Spray and grit must be kept off the drives and wiring of a crawler that blasts tank walls. The lid that does this lies between two walls whose inner faces are 230 mm apart and whose top edges it should follow: 230 mm above the tank out to 90 mm from the middle, up to 420 mm at 210, then level to 500. It rests on end plates 418 mm high, with M5 threads 495 mm to each side and 73 mm fore and aft, and on rails along the walls at 418 and 228 mm. The rails are bonded to its underside and screwed through the walls, and once unscrewed they lift out with it. An 84 mm water swivel with a hose elbow stands up through the middle, and the lid lifts off over it. A stop button with a 22 mm thread belongs on the left slope, within reach. It carries no working load; 40 are needed a year.

One sheet can follow the whole profile, so there are no joints across the top. It isn't watertight: some spray gets in through the open ring round the swivel and the slits along the walls, so the electric units under it must be sealed to IP65 themselves. I take 2 mm 5052-H32, which bends well, cut flat by laser and bent four times: up at each side of the valley and down at each wing. The 2 mm also fills the step between the 418 mm seats and the walls' 420 mm edges.

The sheet is 229.4 mm wide, leaving 0.3 mm at each wall so that it drops in without scraping. A 130 mm opening clears the swivel by 23 mm all round and passes the elbow when the cover is lifted.

Four 5.5 mm holes meet the end plates. The 22.5 mm button hole sits 23 mm up the left slope. Cut edges along the sheet and round the opening are broken by 0.25 mm, because hands meet them.

The model, in build123d:

```python
"""Cover."""

from itertools import groupby
from math import atan2, cos, degrees, radians, sin, tan
from typing import NamedTuple
from build123d import *

SIDES = (-1, 1)  # left and right, or rear and front
UP = (0, 0, 1)
DOWN = (0, 0, -1)
RIGHT = (1, 0, 0)
AHEAD = (0, 1, 0)
STANDING = (Align.CENTER, Align.CENTER, Align.MIN)
CLEARANCE = {3: 3.2, 4: 4.5, 5: 5.5, 6: 6.6, 8: 9, 10: 11, 16: 17.5}  # ISO 273 medium, but fine for M3
SHEET_BREAK = 0.25
PLATE = 10
BODY_X, BODY_Y = 500, 125
BAY_Y = BODY_Y - PLATE
WING_X, WING_Z = 210, 420
VALLEY_X = 90
VALLEY_Z = 230
SLOPE = degrees(atan2(WING_Z - VALLEY_Z, WING_X - VALLEY_X))
END_X = BODY_X - PLATE / 2
COVER_T, COVER_GAP, OPENING_D, COVER_SCREW_Y = 2, 0.3, 130, 73
PANEL_HOLE = 22.5
BUTTON_UP = 23
BUTTON_Y = 43


class Bore(NamedTuple):
    """A drilled hole. depth: of the full diameter. end: "point", "flat" or "through". sink: the mouth of a countersink or cone seat of that angle."""

    at: tuple
    along: tuple
    d: float
    depth: float
    end: str = "through"
    sink: float = 0
    tap: float = 0
    pitch: float = 0
    tap_depth: float = 0
    reamed: bool = False
    angle: float = 90


def clear(size, at, along, depth=PLATE, sunk=False):
    return Bore(at, along, CLEARANCE[size], depth, sink=round(2.24 * size, 2) if sunk else 0)  # ISO 10642 heads


def drill(holes):
    """Cuts the holes into the part that is being built; threads are plain, at the major diameter."""
    for _, alike in groupby(sorted(holes, key=lambda h: h[2:]), key=lambda h: h[2:]):
        alike = list(alike)
        h = alike[0]
        with Locations(*[facing(each.at, each.along) for each in alike]):
            Cylinder(h.d / 2, h.depth, align=STANDING, mode=Mode.SUBTRACT)
            if h.tap:
                Cylinder(h.tap / 2, h.tap_depth, align=STANDING, mode=Mode.SUBTRACT)
            if h.sink:
                Cone(h.sink / 2, 0, h.sink / 2 / tan(radians(h.angle / 2)), align=STANDING, mode=Mode.SUBTRACT)
            if h.end == "point":
                with Locations((0, 0, h.depth)):
                    Cone(h.d / 2, 0, h.d / 2 / tan(radians(59)), align=STANDING, mode=Mode.SUBTRACT)


def facing(point, way, turn=0):
    """A place whose z axis points that way."""
    return Location(Plane(origin=point, x_dir=UP if abs(way[0]) == 1 else AHEAD if way[0] else RIGHT, z_dir=way)) * Rot(0, 0, turn)


def corners_of(width, length):
    return [(i * width / 2, j * length / 2) for i in SIDES for j in SIDES]


def folded(plane, points, thickness):
    """Edge view of a sheet whose middle runs through the points, bent at an inside radius of one thickness."""
    with BuildSketch(plane) as view:
        with BuildLine():
            FilletPolyline(*points, radius=1.5 * thickness)
        trace(line_width=thickness)
    return view.sketch


def brushed_strip(view, thickness, width):
    """A folded sheet of that width, with the edges of its cut faces broken."""
    with BuildPart() as strip:
        extrude(view, amount=width / 2, both=True)
        cut_faces = strip.faces().filter_by(lambda face: any(abs(edge.length - thickness) < 0.001 for edge in face.edges()))
        chamfer(set(cut_faces.edges()), SHEET_BREAK)
    return strip.part


COVER_SCREWS = corners_of(2 * END_X, 2 * COVER_SCREW_Y)
SLOPE_NORMAL = (sin(radians(SLOPE)), 0, cos(radians(SLOPE)))
BUTTON_PLACE = facing((-VALLEY_X - BUTTON_UP * cos(radians(SLOPE)), BUTTON_Y, VALLEY_Z + BUTTON_UP * sin(radians(SLOPE))), SLOPE_NORMAL)

shift = COVER_T / 2 * tan(radians(SLOPE / 2))
half = [(VALLEY_X + shift, VALLEY_Z - COVER_T / 2), (WING_X + shift, WING_Z - COVER_T / 2), (BODY_X, WING_Z - COVER_T / 2)]
with BuildPart() as cover:
    add(brushed_strip(folded(Plane.XZ, [(-x, z) for x, z in reversed(half)] + half, COVER_T), COVER_T, 2 * (BAY_Y - COVER_GAP)))
    drill([Bore((0, 0, VALLEY_Z), DOWN, OPENING_D, COVER_T)] + [clear(5, (x, y, WING_Z), DOWN, COVER_T) for x, y in COVER_SCREWS])
    chamfer(cover.edges().filter_by(GeomType.CIRCLE).group_by(SortBy.RADIUS)[-1], SHEET_BREAK)
    with Locations(BUTTON_PLACE):
        Hole(PANEL_HOLE / 2, 2 * COVER_T)

result = cover.part
```
